- Fixing point for the removable housing panels of a small industrial truck. Eight per truck, 2,400 a year.
- Datum: the axis of one M6 x 12 panel screw, which has a 1.6 mm washer under its head. The panel is 4 mm thick.
- The only structure nearby is the front edge of a 25 mm steel side plate, 20 mm behind the screw axis. The panel's inner face passes about 5 mm inside that plate's outer face and leans 3° from it in plan. The panel ends 1 mm in front of the plate's edge.
- The panel comes off often for service, from outside, with no access behind.
- Load: someone pulling at the panel, 300 N at one screw.

With no access behind the panel, the thread has to be in the lug itself. The screw leaves 12 - 1.6 - 4 = 6.4 mm for it, and an 8 mm plate gives full engagement.

A plain rectangle is enough: 38.8 mm long and 30 mm high, with one M6 thread through its middle. Half its length is 19.4 mm, so its end meets the side plate's edge with less than half a millimetre left for the weld. It is set at the panel's 3° in the welding jig, which saves a bend. The weld is a 5 mm fillet along the inner face only: the panel lies on the outer face almost to the plate, and a fillet there would hold it off.

A pull of 300 N at 20 mm bends the 30 x 8 section with 19 MPa. The fillet's throat, 30 x 3.5 mm, is the weaker section: it sees about 100 MPa, which a weld in S355 bears. It is laser-cut from S355, tapped, welded on and coated with the chassis.

The model, in CadQuery:

```python
"""Cover lug."""

import cadquery as cq

LUG_T = 8
LUG_L = 38.8
LUG_H = 30
LUG_HOLE_D = 6

result = (
    cq.Workplane("XY")
    .box(LUG_L, LUG_H, LUG_T, centered=(True, True, False))
    .faces(">Z")
    .workplane()
    .hole(LUG_HOLE_D)
)
```
